On the tilting wrist of a robot, three spur gears run on a flat iron cheek and need a lid that keeps their grease in and grit out. From the top gear's axis, the axes lie at 0, −72 and −144 mm down one line, the tip diameters are 60, 92 and 60 mm, and the gears rise 20 mm from the cheek, with a screw head on the middle axis rising to 29 mm; the cheek offers six M6 threads at (±48, 56), (±66, −30) and (±50, −150) mm, and an 8 mm hole at (0, 62) mm through which a nipple on the wrist feeds the grease. The lid may stand up to 50 mm off the cheek, must be fillable with grease, shows a mark for the axis, and takes only chance knocks. Every kilogram here loads the arm at 1.5 m; the yearly need is 300.

Weight at the end of the arm argues for aluminium: A356 weighs about 40% of what iron would in the same shape. It is sand-cast from a pattern, because sheet would need a separate flange for the screws and the gasket.

The lid follows the gears, 284 mm long and widest beside the top one, and stands 42 mm high. Its room is 31 mm deep, which leaves 2 mm over the screw head, and at least 8 mm of roof remains. The broad rim round the room carries all six screws, whose heads sit in 18 mm deep counterbores, so nothing protrudes to catch a hose. Inner and outer walls slope so that the pattern draws, and the outer edge falls away in a wide bevel that sheds knocks.

Only the joint face, the screw holes and one M10 grease port at the lower end are machined. The room reaches up to 70 mm, so that it takes in the cheek's grease hole; the port is opened during filling to let the air out. A field of 74 by 40 mm, sunk 1.5 mm into the roof, protects the axis mark.

The model, in build123d:

```python
"""Gear cover."""

from functools import cache
from math import radians, sin, tan
from typing import NamedTuple
from build123d import *

STOCK = 3  # on cast faces that are machined
PITCH = {3: 0.5, 4: 0.7, 5: 0.8, 6: 1, 8: 1.25, 10: 1.5, 12: 1.75, 16: 2, 20: 2.5, 24: 3}
TAP_DRILL = {3: 2.5, 4: 3.3, 5: 4.2, 6: 5, 8: 6.8, 10: 8.5, 12: 10.2, 16: 14, 20: 17.5, 24: 21}
CLEARANCE = {3: 3.4, 4: 4.5, 5: 5.5, 6: 6.6, 8: 9, 10: 11, 12: 13.5, 16: 17.5, 20: 22, 24: 25}
HEAD = {3: (5.5, 2.5), 4: (7, 3), 5: (8.5, 4), 6: (10, 5), 8: (13, 6), 10: (16, 8), 12: (18, 10), 16: (24, 14)}  # ISO 4762: head, key
SIDE_COVER = [(-84, 92, 74), (84, 92, 74), (76, -110, 200), (56, -192, 36), (-56, -192, 36), (-76, -110, 200)]
SIDE_COVER_H = 42
COVER_FIELD_W, COVER_FIELD_H, COVER_FIELD_Y = 74, 40, -138  # sunk for the axis mark
SIDE_COVER_ROOM = [(-44, 70, 40), (44, 70, 40), (58, -75, 60), (32, -182, 24), (-32, -182, 24), (-58, -75, 60)]
WAYS = {  # outward direction and x of a face
    "up": ((0, 0, 1), (1, 0, 0)),
    "down": ((0, 0, -1), (1, 0, 0)),
    "left": ((-1, 0, 0), (0, -1, 0)),
    "right": ((1, 0, 0), (0, 1, 0)),
    "front": ((0, 1, 0), (-1, 0, 0)),
    "rear": ((0, -1, 0), (1, 0, 0)),
}
HERE = Location()
OVER = Rot(180, 0, 0)


def facing(way, x=0, y=0, z=0):
    """A place on a face; its z points out of the metal."""
    out, across = WAYS[way]
    return Plane((x, y, z), x_dir=across, z_dir=out).location


def out(z):
    return Pos(0, 0, z)


def oblong(x0, x1, y0, y1, r=0):
    return [(x0, y0, r), (x1, y0, r), (x1, y1, r), (x0, y1, r)]


def centred(w, h, r=0, x=0, y=0):
    return oblong(x - w / 2, x + w / 2, y - h / 2, y + h / 2, r)


def sketch(corners):
    """A face through corners (x, y), or (x, y, radius) where they are rounded."""
    points, edges, ends = [Vector(c[:2]) for c in corners], [], []
    for before, p, after, corner in zip(points[-1:] + points, points, points[1:] + points[:1], corners):
        a, b, r = (before - p).normalized(), (after - p).normalized(), sum(corner[2:])
        half = radians(a.get_angle(b)) / 2
        ends.append((p + a * (r / tan(half)), p + (a + b).normalized() * (r / sin(half) - r), p + b * (r / tan(half))) if r else (p,))
    for here, there in zip(ends, ends[1:] + ends[:1]):
        edges += [Edge.make_three_point_arc(*here)] if len(here) > 1 else []
        edges.append(Edge.make_line(here[-1], there[0]))
    return Face(Wire(edges))


def revolved(corners):
    return Solid.revolve(Plane.XZ * sketch(corners), 360, Axis.Z)


def lofted(at, rows, mode=Mode.ADD, ruled=True):
    """Lofts through rows of (z, corners)."""
    loft([at * out(z) * sketch(corners) for z, corners in rows], ruled=ruled, mode=mode)


class Drill(NamedTuple):
    """A drilled hole, with its thread's size and length if it is tapped."""

    at: Location
    d: float
    depth: float
    tap: int = 0
    thread: float = 0


class Seat(NamedTuple):
    """A milled round: a face (no depth), a bore or, with island, the floor round a spigot. core is the cast hole or the spigot."""

    at: Location
    d: float
    depth: float = 0
    core: float = 0
    lead: float = 0
    island: bool = False
    above: float = STOCK + 0.5


def tapped(at, size, thread):
    return Drill(at, TAP_DRILL[size], thread + round(3 * PITCH[size]), size, thread)


def port(at, wall):
    """A plugged hole by which a gear room is filled or drained."""
    return Drill(at, TAP_DRILL[10], wall + 5, 10, 14)


class Bolts(NamedTuple):
    """A pattern of screws. at is the tapped face; the heads bear grip above it."""

    at: Location
    spots: list
    size: int
    length: float
    grip: float

    def seen(self, frame):
        return self._replace(at=frame * self.at)

    def within(self, frame):
        return self.seen(frame.inverse())

    def places(self, z=0):
        return [self.at * Pos(x, y, z) for x, y in self.spots]

    def threads(self, through=0):
        length = through or self.length - self.grip + round(2 * PITCH[self.size])
        return [tapped(p, self.size, length) for p in self.places()]

    def holes(self, above=0):
        return [Drill(p, CLEARANCE[self.size], self.grip + above) for p in self.places(self.grip + above)]

    def sinks(self, depth):
        return [Seat(p, HEAD[self.size][0] + 2, depth, CLEARANCE[self.size], above=0) for p in self.places(self.grip + depth)]

    def cuts(self):
        """Its clearance holes, for a flat blank."""
        return [(x, y, CLEARANCE[self.size]) for x, y in self.spots]


@cache
def drill_shape(d, depth, tap, thread):
    mouth = [(tap / 2, 0), (tap / 2, -thread), (d / 2, -thread)] if tap else [(d / 2, 0)]
    return revolved([(0, 0), *mouth, (d / 2, -depth), (0, -depth - d / 2 / tan(radians(59)))])


@cache
def seat_shape(d, depth, core, lead, island, above):
    r, c = d / 2, core / 2
    if island:
        return revolved([(c, -depth), (r, -depth), (r, 0), (c - lead, 0), (c, -lead)])
    mouth = [(r, -lead), (r + lead, 0)] if lead else [(r, above)]
    inner = 0 if depth else max(c - STOCK, 0)
    return revolved([(inner, -depth), (r, -depth), *mouth, (inner, above)])


def machine(*features):
    """Cuts lists of seats and holes from the part that is being built."""
    for group in features:
        add([f.at * (drill_shape if isinstance(f, Drill) else seat_shape)(*f[1:]) for f in group], mode=Mode.SUBTRACT)


SIDE_COVER_BOLTS = Bolts(HERE, [(s * x, y) for s in (-1, 1) for x, y in ((48, 56), (66, -30), (50, -150))], 6, 35, 24)
SIDE_COVER_SEATS = {"joint": [Seat(Pos(0, -50) * OVER, 316)], "screws": SIDE_COVER_BOLTS.sinks(SIDE_COVER_H - SIDE_COVER_BOLTS.grip)}
SIDE_COVER_PORTS = [port(facing("rear", 0, -192, 12), 11)]
SIDE_COVER_HOLES = [Drill(p * OVER, CLEARANCE[6], SIDE_COVER_BOLTS.grip + 1) for p in SIDE_COVER_BOLTS.places()] + SIDE_COVER_PORTS


def drawn_in(corners, by):
    """The side cover's outline, smaller all round."""
    return [(x - by * (1 if x > 0 else -1), y - by * (1 if y > 0 else -1), r - by) for x, y, r in corners]


@cache
def gear_cover_casting():
    with BuildPart() as part:
        lofted(HERE, [(z, drawn_in(SIDE_COVER, by)) for z, by in ((-STOCK, 0), (22, 1), (SIDE_COVER_H - 5, 11), (SIDE_COVER_H, 20))])
        lofted(HERE, [(z, drawn_in(SIDE_COVER_ROOM, by)) for z, by in ((-STOCK, 0), (27, 1.5), (31, 5))], Mode.SUBTRACT)
        lofted(out(SIDE_COVER_H), [(z, centred(COVER_FIELD_W + 2 * z, COVER_FIELD_H + 2 * z, 6 + z, y=COVER_FIELD_Y)) for z in (-1.5, 1)], Mode.SUBTRACT)
    return part.part


casting = gear_cover_casting()
seats = SIDE_COVER_SEATS
holes = SIDE_COVER_HOLES

with BuildPart() as part:
    add(casting)
    machine(*seats.values(), holes)

result = part.part
```
